After assembly, a servo rotor is balanced by taking metal away at both of its ends. This ring supplies the metal, one at each end of the core.
- Shaft: steel, seat 30.07 mm across, js5, with an undercut 2.2 mm wide beside the front shoulder; the ring must stay tight up to 110 °C and 6,000 rpm.
- Core: the ring butts against its end sheet. At the rear, pegs on that sheet stand 0.2 mm proud, up to 38.6 mm across.
- Magnets: their ends lie flush with the core or 0.15 mm below, from 43 to 50.4 mm across. The ring should stop them from creeping endwise and must not draw off their flux.
- The stator's insulation begins at 52.8 mm across.
- Length available: 4 mm at the front, between the core and a shaft shoulder 34 mm across; 5 mm at the rear.
- 20,000 a year.

Steel here would lead flux from one magnet to the next, so the ring is aluminium, which also drills easily at the balancing machine. It is a plain turned part, cut from tube.

The bore is 30 mm on a 30.07 mm seat. Warmed by 90 K, aluminium outgrows the steel by about 30 x 0.000011 x 90 = 0.03 mm, so some grip is left at 110 °C: 0.04 mm, or 0.01 mm at the least with the bore held to H7. At the front, the undercut, the recess and the bore's chamfers leave only 1 mm of the bore on the seat. Even there, 0.01 mm presses with about 8 MPa and holds about 1 N m by friction, ample for a ring of 12 g.

An outside of 49 mm covers most of each magnet's end and still stays below the crowns, well clear of the stator. The ring is 4 mm thick and so fills the room at the front. A recess 40 mm across and 0.4 mm deep clears the pegs, so the ring bears on the core outside them. The same ring, turned round, serves the other end.

The part in CadQuery (millimetres):

```python
"""Balance ring."""

import cadquery as cq

CORE_SEAT_D = 30
BALANCE_D = 49
BALANCE_T = 4
BALANCE_EDGE = 0.4
BALANCE_RELIEF = (40, 0.4)  # clears the last sheet's pegs

ring = (
    cq.Workplane("XY")
    .circle(BALANCE_D / 2)
    .circle(CORE_SEAT_D / 2)
    .extrude(BALANCE_T)
)
relief = (
    cq.Workplane("XY", origin=(0, 0, BALANCE_T))
    .circle(BALANCE_RELIEF[0] / 2)
    .extrude(-BALANCE_RELIEF[1])
)
rims = cq.selectors.RadiusNthSelector(0) + cq.selectors.RadiusNthSelector(-1)

result = ring.cut(relief).edges(rims).chamfer(BALANCE_EDGE)
```
